- Closes the underside of a small camera drone and holds its downward sensors. 500,000 a year.
- Datum: body centre line, y aft, z up from the flat belly. Half width about 25.5 mm.
- It meets the frame at y 29.8, at z 3.9 along the flanks and at z 14 beside the hinge units, and runs round the back (y -28, up to z 7.2) and sides (rising to z 14) of an open camera bay.
- Frame catches on both sides: top at z 9.9, from x 23.9 outward, y up to 22.
- Below them the frame's floor has slots, x ±22 to ±24.5, y 15.6 to 20.4. Its sill at the cover's rear edge has a notch, x 5.2 to 9.8.
- The fitted battery's flanks stand at x ±22.2.
- Arm hinge units: flanges of 8.6 mm radius round (±31.6, -29.7, 14), on level axes that run outward and 32.5° aft; screw faces at (±24.1, -33.4), z 4.6, for 1.7 mm screws. A 10 N push on an arm can put up to 70 N sideways on one.
- Fisheye, 11.4 mm across, at (0, -16.3). Infrared sensor, its front 3.1 x 4.9 mm, at (10.3, -18). A dark window of 8 x 3.2 mm in the bay's back wall, at z 3.4.
- Must come off for service with the battery out. Plastic walls of 0.85 mm or more fill.

The cover is mostly skin, so mass decides it: PC-ABS, injection moulded, 0.9 mm thick, just above what fills.

Two screws hold the front, at the hinge units. Their seats are 1 mm thick; if one took the whole 70 N, it would bear 70 / (1.7 x 1) = 41 MPa, which leaves little margin.

Two hooks hold the rear, so it needs no screws there. Each is 1 mm thick, with a 0.7 mm barb whose holding face slopes at 45°, and a firm pull frees it. With the battery in, the hook has only about 0.5 mm to bend inward, about as much as it overlaps the catch, so the battery helps to lock it.

Raised collars surround the fisheye and the infrared sensor. A ledge in each shoulder backs the hinge unit's flange. Two fins stand under the belly, hollowed from above. A small tab at the rear edge carries the gate, away from the faces that fit.

CAD program (CadQuery, mm):

```python
"""Belly cover."""

import math
import cadquery as cq

UP = (0, 0, 1)
DOWN = (0, 0, -1)
WALL = 1.0
SKIN = 0.9
DRAFT = 1.0
CORNER = 0.6
CLEAR_D = 1.9
HEAD_ROOM = 3.6
HULL = [(-70.6, 37.3, 43.3, 11, 11.5, 2), (-70.1, 35.8, 44.2, 16, 16.8, 3), (-68.3, 34.3, 45.7, 20.5, 21.7, 4), (-65.5, 33.4, 47.4, 23.5, 24.6, 4.5),
        (-58, 32.6, 50.2, 25.9, 27.3, 5), (-51, 31, 52.3, 26.4, 28.6, 5), (-47.8, 27.5, 53.1, 26.4, 29, 5), (-46.4, 21, 53.5, 26.2, 29.1, 5),
        (-45, 12, 53.8, 25.9, 29.2, 5), (-42.5, 5, 54.3, 25.7, 29.2, 5), (-37, 1, 55.2, 25.6, 29.2, 5), (-29, 0, 56.3, 25.5, 28.8, 5),
        (-12, 0, 58.2, 25.4, 27, 5), (10, 0, 59.2, 25.8, 27.1, 5), (39, 0, 57.6, 26.3, 27.4, 5), (50, 0.7, 56.4, 25.7, 26.9, 5),
        (58, 4, 55, 24.6, 25.9, 5), (64, 11.5, 53.3, 23.3, 24.6, 5), (67, 21, 51.5, 21.6, 22.8, 4.5), (68, 29, 49.5, 19.5, 20.5, 4)]
SEAM_Z, SEAM_RISE = 43.6, 0.02  # top seam at y = 0, and its slope
BELLY_Z, BELLY_END, CHIN_Z = 3.9, 29.8, 7
BAY = [(-1, [(12.6, -27.8), (23, -39.5), (27, -47), (25, -59), (14.4, -66.6)]), (CHIN_Z, [(12.6, -29.9), (22.3, -40.3), (26, -47), (24, -58.6), (14.2, -66.3)]),
       (13, [(12.4, -30.1), (21.6, -40.6), (25, -46.5), (23, -58.2), (14, -66)]), (20, [(12.2, -30.3), (20.3, -40.3), (22.6, -46.5), (21, -57.7), (13.7, -65.8)]),
       (37, [(11.8, -30.8), (19.4, -40.2), (21, -46.5), (19.4, -57.2), (13, -65.1)])]
BAY_TOP = BAY[-1][0]  # the bay's upper rim, above this part
CHIN_WINDOW, CHIN_WINDOW_Z = (8, 3.2), 3.4
FISHEYE_D = 11.6
BELLY_EYE = (0, -16.3, -0.7)
INFRARED, INFRARED_SIZE = (10.3, -18), (3.4, 5.2)
FIN_X = 17.4
FIN = [(-16, -1.2, 1.2, 0.15, 0.85), (-12, -2.6, 2.6, -0.6, 2.2), (-6, -3.3, 3.3, -2.2, 3.8), (-1.5, -3, 3, -3.4, 5), (0.5, -2.2, 2.2, -3.2, 4.8), (2.5, -0.9, 0.9, 0.2, 1.4)]
BELLY_SCREW = (24.1, -33.4)
PACK_X = 22.4
HOOK_Y, HOOK_Z = (16, 20), 10
BELLY_TAB_X = 7.5
BELLY_TAB = (4, 3)
FRONT_JOINT = (31.6, -29.7, 14)
FRONT_SKEW = 32.5
SHOULDER_Z, SHOULDER_ROOM = FRONT_JOINT[2], -40.4
SHOULDER = [(-17, -6.6, 16, -13, 15), (-12, -8.6, 16.6, -13.3, 14.6), (-7, -9.9, 14.9, -12.8, 12.6), (-3, -10, 12, -11, 10.7), (-0.2, -9.8, 9.8, -9.8, 9.8)]


def sin(angle):
    return math.sin(math.radians(angle))


def cos(angle):
    return math.cos(math.radians(angle))


def tan(angle):
    return math.tan(math.radians(angle))


def point(place, p):
    return cq.Vector((place * cq.Location(p)).toTuple()[0])


def both(shape):
    return cq.Compound.makeCompound([*shape.Solids(), *shape.mirror("YZ").Solids()])


def whole(half):
    return [*half, *((-x, y) for x, y in reversed(half))]


def oblong(x0, x1, y0, y1):
    return [(x0, y0), (x1, y0), (x1, y1), (x0, y1)]


def block(x0, x1, y0, y1, z0, z1):
    return cq.Solid.makeBox(x1 - x0, y1 - y0, z1 - z0, cq.Vector(x0, y0, z0))


def peg(at, along, d, length, draft=DRAFT):
    """A boss or cored hole, d across at its start."""
    at, along = cq.Vector(at), cq.Vector(along)
    if not draft:
        return cq.Solid.makeCylinder(d / 2, length, at, along)
    return cq.Solid.makeCone(d / 2, d / 2 - length * tan(draft), length, at, along)


def grown(corners, by):
    """The polygon with each side moved outward."""
    p = [cq.Vector(*c) for c in corners]
    sense = math.copysign(1, sum(a.cross(b).z for a, b in zip(p, p[1:] + p[:1])))
    out = [(b - a).normalized().cross(cq.Vector(0, 0, sense)) for a, b in zip(p, p[1:] + p[:1])]
    return [(c + (m + n) * (by / (1 + m.dot(n)))).toTuple()[:2] for c, m, n in zip(p, out[-1:] + out, out)]


def outline(corners, r=0.0):
    """A closed wire through corners that lie in one plane, rounded by r."""
    p = [cq.Vector(*c) for c in corners]
    if not r:
        return cq.Wire.makePolygon(p, close=True)
    arcs = []
    for a, b, c in zip(p[-1:] + p, p, p[1:] + p[:1]):
        u, v = (a - b).normalized(), (c - b).normalized()
        half = math.degrees(u.getAngle(v)) / 2
        back = min(r / tan(half), 0.47 * (a - b).Length, 0.47 * (c - b).Length)
        arcs.append((b + u * back, b + (u + v).normalized() * (back * (1 - sin(half)) / cos(half)), b + v * back))
    return cq.Wire.assembleEdges([e for a, b in zip(arcs, arcs[1:] + arcs[:1]) for e in (cq.Edge.makeThreePointArc(*a), cq.Edge.makeLine(a[2], b[0]))])


def slab(corners, z0, z1, r=0.0, draft=DRAFT):
    """The rounded polygon, drawn from z0 to z1 and narrowing by the draft."""
    less = abs(z1 - z0) * tan(draft)
    foot = outline([(*c, z0) for c in corners], r)
    head = outline([(*c, z1) for c in grown(corners, -less)], r and max(r - less, 0.1))
    return cq.Solid.makeLoft([foot, head], True)


def about(x, y, w, h):
    return oblong(x - w / 2, x + w / 2, y - h / 2, y + h / 2)


def loop(poles):
    """A smooth closed curve inside its control polygon."""
    if len(poles) < 20:
        poles = [q for a, b, c in zip(poles[-1:] + poles, poles, poles[1:] + poles[:1]) for q in ((a + b * 6 + c) / 8, (b + c) / 2)]
    count = len(poles)
    # A uniform cubic B-spline passes its knots at these points
    knots = [(a + b * 4 + c) / 6 for a, b, c in zip(poles, poles[1:] + poles[:1], poles[2:] + poles[:2])]
    tangents = [(poles[2] - poles[0]) / 2] + [None] * (count - 1)
    curve = cq.Edge.makeSpline(knots, tangents=tangents, periodic=True, parameters=[float(i) for i in range(count + 1)], scale=False)
    return cq.Wire.assembleEdges([curve])


def eased(rows, count):
    """Rows at even steps, on curves that pass through the given ones and never overshoot them."""
    steps = [math.hypot(b[0] - a[0], max(abs(v - u) for u, v in zip(a[1:4], b[1:4]))) for a, b in zip(rows, rows[1:])]
    rates = [[(v - u) / h for u, v in zip(a, b)] for a, b, h in zip(rows, rows[1:], steps)]
    slopes = [rates[0], *([2 * p * q / (p + q) if p * q > 0 else 0 for p, q in zip(a, b)] for a, b in zip(rates, rates[1:])), rates[-1]]
    out = []
    for i in range(count):
        s, k = i * sum(steps) / (count - 1), 0
        while k < len(steps) - 1 and s > steps[k]:
            s, k = s - steps[k], k + 1
        t, h = s / steps[k], steps[k]
        out.append([(1 + 2 * t) * (1 - t) ** 2 * a + t * (1 - t) ** 2 * h * p + t * t * (3 - 2 * t) * b + t * t * (t - 1) * h * q
                    for a, b, p, q in zip(rows[k], rows[k + 1], slopes[k], slopes[k + 1])])
    return out


def sculpt(net, axis, wall, placed, ends=(1, 1)):
    """A smooth solid through sections of control points along axis. With a wall: the room inside, whose ends move in by ends x wall."""
    axis, rings = cq.Vector(axis), []
    for i, row in enumerate(net):
        middle, poles = sum(row, cq.Vector(0, 0, 0)) / len(row), []
        for j, p in enumerate(row):
            across = (row[(j + 1) % len(row)] - p).normalized() + (p - row[j - 1]).normalized()
            out = across.cross(net[min(i + 1, len(net) - 1)][j] - net[max(i - 1, 0)][j]).normalized()
            out = out * math.copysign(wall, across.cross(axis).dot(p - middle))
            if i in (0, len(net) - 1):
                out = out - axis * (out.dot(axis) + (ends[0] if i == 0 else -ends[1]) * wall)
            poles.append(placed(p - out))
        rings.append(loop(poles))
    return cq.Solid.makeLoft(rings)


def tube(rows, wall=0.0, full=0.41, roll=0.0, ends=(1, 1), at=cq.Location()):
    """A limb along x through rows (x, y0, y1, z0, z1). full: 0.41 an ellipse, 0.7 nearly square; roll lifts the +y edge."""
    unit, net = [(1, full), (full, 1), (-full, 1), (-1, full), (-1, -full), (-full, -1), (full, -1), (1, -full)], []
    for x, y0, y1, z0, z1 in eased(rows, 12):
        a, b = (y1 - y0) * 12 / (23 + full), (z1 - z0) * 12 / (23 + full)
        net.append([cq.Vector(x, (y0 + y1) / 2 + a * u, (z0 + z1) / 2 + b * v + roll * a * u) for u, v in unit])
    return sculpt(net, (1, 0, 0), wall * 1.11, lambda p: point(at, p), ends)


def cove(part, edges, r=CORNER, count=24):
    """A strip that rounds the inside corner along a run of the part's edges. It reaches a little into both walls."""
    run, sections = cq.Wire.assembleEdges(edges), []
    walls = [[face for face in part.Faces() if any(edge.isSame(e) for e in face.Edges())] for edge in edges]
    for k in range(count):
        p, ahead = run.positionAt(k / (count - 1)), run.tangentAt(k / (count - 1))
        spot = cq.Vertex.makeVertex(*p.toTuple())
        nearest = min(range(len(edges)), key=lambda i: edges[i].distance(spot))
        a, b = (face.normalAt(p) for face in walls[nearest])
        a, b = (a, b) if a.cross(b).dot(ahead) > 0 else (b, a)
        out = (a + b) / (1 + a.dot(b))
        middle = p + out * (0.94 * r)
        arc = [middle - way.normalized() * r for way in (a, out, b)]
        root = p - out * 0.25
        sections.append(cq.Wire.assembleEdges([cq.Edge.makeThreePointArc(*arc), cq.Edge.makeLine(arc[2], root), cq.Edge.makeLine(root, arc[0])]))
    return cq.Solid.makeLoft(sections)


def seam_z(y):
    return SEAM_Z + SEAM_RISE * y


def level_hinge():
    return cq.Location(FRONT_JOINT, (0, 0, 1), FRONT_SKEW)


def hull_section(y, z0, z1, low, wide, r):
    seam = seam_z(y)
    rise, crown, lip = seam - z0 - r, z1 - seam, min(2.5, 0.3 * (z1 - seam), 0.2 * (seam - z0 - r))
    flank = [(low + (wide - low) * f, z0 + r + (rise - lip) * t) for t, f in ((0, 0), (0.2, 0.12), (0.45, 0.3), (0.75, 0.72))]
    half = [(0.4 * low, z0), (low - 1.5 * r, z0 + 0.02 * r), (low - 0.75 * r, z0 + 0.06 * r), (low - 0.12 * r, z0 + 0.35 * r), *flank,
            (wide - 0.04 * lip, seam - lip), (wide + 0.03 * lip, seam), (wide - 0.04 * lip, seam + lip), (wide - 0.08 * crown, seam + 0.52 * crown),
            (0.83 * wide, seam + 0.84 * crown), (0.45 * wide, z1 - 0.02 * crown)]
    return [cq.Vector(x, y, z) for x, z in [(0, z0), *half, (0, z1 + 0.01 * crown), *((-x, z) for x, z in reversed(half))]]


def hull(wall=0.0):
    drafted = lambda p: p - cq.Vector(0, max(p.y - 63, 0) * (p.z - 29) / 320 + max(-66 - p.y, 0) * (p.z - 42) / 120, 0)  # both ends lean forward
    return sculpt([hull_section(*row) for row in eased(HULL, 46)], (0, 1, 0), wall * 1.03, drafted)


def shoulder(wall=0.0):
    return tube(SHOULDER, wall, ends=(1, -0.3), at=level_hinge())


def bay(wall=0.0):
    rows = [(z + (0 if wall or z < BAY_TOP else 0.3), grown(whole(half), wall)) for z, half in BAY]
    return cq.Solid.makeLoft([outline([(x, y, z) for x, y in corners], 5 + wall) for z, corners in rows], True)


def skin(wall=0.0):
    """The body's outside, or with a wall the room in it."""
    return cq.Workplane(obj=hull(wall)).union(both(shoulder(wall))).cut(bay(wall))


def shell(wall=WALL):
    return skin().cut(skin(wall))


def belly_zone():
    side = [(-60, -10), (BELLY_END - 0.3, -10), (BELLY_END, 0.5), (BELLY_END - 4.5, BELLY_Z), (-18.5, BELLY_Z), (-22.5, SHOULDER_Z), (-60, SHOULDER_Z)]
    chin = cq.Workplane("XZ", origin=(0, -24, 0)).polyline(whole([(12.6, CHIN_Z + 0.2), (24.4, SHOULDER_Z + 0.2)])).close().extrude(37)
    return cq.Workplane("YZ").polyline(side).close().extrude(60, both=True).cut(chin)


def boss(x, y, z0, z1, d):
    """A post that is d across at its free end z1."""
    return peg((x, y, z1), (0, 0, z0 - z1), d, abs(z1 - z0), -DRAFT)


def mouth_ring():
    # The ledge behind the flange of a front hinge; toward the flank it ends blunt, where the wall still holds it
    ring = cq.Workplane("XY").polyline([(-1.65, 7.9), (-1.35, 12), (-3, 12), (-2.65, 7.9)]).close().revolve(360, (0, 0), (1, 0))
    ledge = ring.val().moved(level_hinge()).intersect(shoulder(WALL / 2))
    ledge = ledge.intersect(slab(oblong(26.2, 50, -50, 0), 30, 0, draft=-DRAFT))
    return ledge.cut(block(-5, 0, 0, 13, -5.6, 5.6).moved(level_hinge()))


def fin():
    return tube(FIN, at=cq.Location((FIN_X, 0, 0), (0, 0, 1), 90))


def belly_hook():
    # Its holding face slopes at 45 degrees, so a firm pull frees the cover once the battery is out
    inner, outer = PACK_X + 0.3, 23.7
    side = [(inner - 0.15, 0), (25.3, 0), (25.3, BELLY_Z), (outer + 0.07, BELLY_Z), (outer, HOOK_Z - 0.18), (outer + 0.7, HOOK_Z + 0.52), (outer + 0.7, HOOK_Z + 0.8), (outer, HOOK_Z + 2.3), (inner, HOOK_Z + 2.3)]
    hook = cq.Workplane("XZ").polyline(side).close().extrude(-30)
    return hook.intersect(slab(oblong(20, 30, *HOOK_Y), -1, 13)).intersect(hull(WALL / 2)).val()


def chin_opening():
    return cq.Workplane("XZ", origin=(0, -26.5, CHIN_WINDOW_Z)).rect(*CHIN_WINDOW).extrude(4.5).edges("|Y").fillet(1.1)


HOUSING_FOOT = 4.6  # height of the face on which the belly is screwed to a front hinge


def make_belly_cover():
    cover = shell(SKIN)
    low = [edge for edge in cover.edges().vals() if all(SKIN / 2 < end.Z < BELLY_Z for end in edge.Vertices())]
    chin = [edge for edge in low if SHOULDER_ROOM + 1 <= edge.positionAt(0.5).y <= BAY[0][1][0][1] + SKIN]
    cover = cover.union(cove(cover.val(), chin))  # behind the chin
    cover = (
        cover.union(both(mouth_ring()))
        .union(both(boss(*BELLY_SCREW, 0, HOUSING_FOOT, 5.4).intersect(skin(WALL / 2).val())))
        .intersect(belly_zone())
        .union(both(fin().intersect(block(0, 30, -20, 5, -5, WALL / 2))))
        .cut(both(slab(about(FIN_X, -3.4, 3.2, 6), 1.4, -1, 1.4, 10)))
        .union(both(belly_hook()))
        .union(slab(about(BELLY_TAB_X, BELLY_END - 0.65, BELLY_TAB[0], 1.1), 0.45, BELLY_TAB[1], 0.3))
    )
    # Collars of the fisheye and the infrared sensor
    collar = (
        cq.Workplane("XZ", origin=(*BELLY_EYE[:2], 0))
        .polyline([(0, BELLY_EYE[2]), (6.7, BELLY_EYE[2]), (7.4, -0.25), (8.6, 0.2), (6.9, 0.8), (6.8, 3), (0, 3)])
        .close()
        .revolve(360, (0, 0), (0, 1))
    )
    return (
        cover.union(collar)
        .union(slab(about(*INFRARED, *(v + 2.2 for v in INFRARED_SIZE)), 0.5, 2.2, 2))
        .cut(peg((*BELLY_EYE[:2], 4), DOWN, FISHEYE_D + 0.1, 6, 0.6))
        .cut(slab(about(*INFRARED, *INFRARED_SIZE), -0.5, 3, 1.4))
        .cut(both(peg((*BELLY_SCREW, HOUSING_FOOT - WALL), DOWN, HEAD_ROOM - 0.2, 5, -DRAFT)))
        .cut(both(peg((*BELLY_SCREW, 2), UP, CLEAR_D, 3, 0)))
        .cut(chin_opening())
    )


result = make_belly_cover()
```
